- End shield of a submerged pump motor, 3,000 rpm. It must also carry the motor's heat into the water.
- Datum: shaft axis, z = 0 on the end of the motor can, z up.
- Can: 57 mm outside, 44.04 mm bore; two M3 tie screws from below, 24.5 mm off the axis.
- Shaft: 8 mm, in a 608 bearing (22 x 7) with its lower face at z = -2, and two 8 x 16 x 7 seals above.
- Box lid: underside at z = 11, top at z = 15, hole 24.3 mm. Four M4 screws from above on a 16.5 mm radius; a 44 x 2.5 O-ring lies outside them.
- The impeller starts at z = 45 and pulls the shaft down with up to 46 N.
- Pool water at 0.5 bar above, dry motor below. 40,000 a year.

Bearing and seals must share one axis, and the part must conduct heat. That points to turned brass: it carries heat far better than stainless steel and cuts cleanly from bar.

The flange is 57 mm across, like the can, and 11 mm thick. Water can creep down the M4 screws as far as the O-ring, so their holes are blind: drilled 8.6 mm deep, they leave 4.4 mm of metal below, 2 mm of it in the pilot that centres the cap in the can. Pressure inside the O-ring pushes the cap off the lid with about 85 N, which four M4 screws hold easily.

A 24 mm spigot passes the lid and stands 8 mm in the water, where it sheds heat. It holds both seals in a 16 mm bore 14 mm deep, with 4 mm of wall.

The bearing seat is 21.99 mm, a light press. The impeller's 46 N pulls the bearing out of it, so the fit needs a push-out test. C360 can lose zinc in pool water, which also needs a soak test.

The model, in CadQuery:

```python
"""Pump cap. z = 0 is the face on the motor's can. It seats a bearing 608 below and two shaft seals 8 x 16 x 7 above, with grease between them."""

import math
import cadquery as cq

SIDES = (-1, 1)


def polar(radius, angle, centre=(0, 0)):
    return centre[0] + radius * math.cos(math.radians(angle)), centre[1] + radius * math.sin(math.radians(angle))


BOX_RIM = 118
PUMP_D = 57
CAP_FROM = 107
CAP_TO = 130
SPIGOT_D = 24
CAP_SCREWS = [polar(16.5, angle) for angle in range(0, 360, 90)]
TIE_R = 24.5
SEAL_WIDTH = 7
CAP_PILOT, CAP_BEARING, CAP_SEAL, CAP_BORE = (44, 2), (21.99, 7), (16, 2 * SEAL_WIDTH), 14  # diameters and depths
CAP_HOLE, TIE_HOLE = ((4, 7.2), (3.3, 8.6)), ((3, 6.5), (2.5, 7.6))  # diameter and depth of thread and drill; both are blind

foot, flange, top = -CAP_PILOT[1], BOX_RIM - CAP_FROM, CAP_TO - CAP_FROM
pilot_r, bearing_r, seal_r = CAP_PILOT[0] / 2, CAP_BEARING[0] / 2, CAP_SEAL[0] / 2

outside = [(pilot_r - 0.3, foot), (pilot_r, foot + 0.3), (pilot_r, 0), (PUMP_D / 2, 0), (PUMP_D / 2, flange), (SPIGOT_D / 2, flange), (SPIGOT_D / 2, top - 0.5), (SPIGOT_D / 2 - 0.5, top)]
seal = [(seal_r + 0.3, top), (seal_r, top - 0.5), (seal_r, top - CAP_SEAL[1]), (CAP_BORE / 2, top - CAP_SEAL[1])]
bearing = [(CAP_BORE / 2, foot + CAP_BEARING[1]), (bearing_r, foot + CAP_BEARING[1]), (bearing_r, foot + 0.3), (bearing_r + 0.3, foot)]
part = cq.Workplane("XZ").polyline(outside + seal + bearing).close().revolve(360, (0, 0, 0), (0, 1, 0))

for d, depth in CAP_HOLE:
    part = part.cut(cq.Workplane("XY", origin=(0, 0, flange)).pushPoints(CAP_SCREWS).circle(d / 2).extrude(-depth))
for d, depth in TIE_HOLE:
    part = part.cut(cq.Workplane("XY").pushPoints([(0, side * TIE_R) for side in SIDES]).circle(d / 2).extrude(depth))

result = part
```
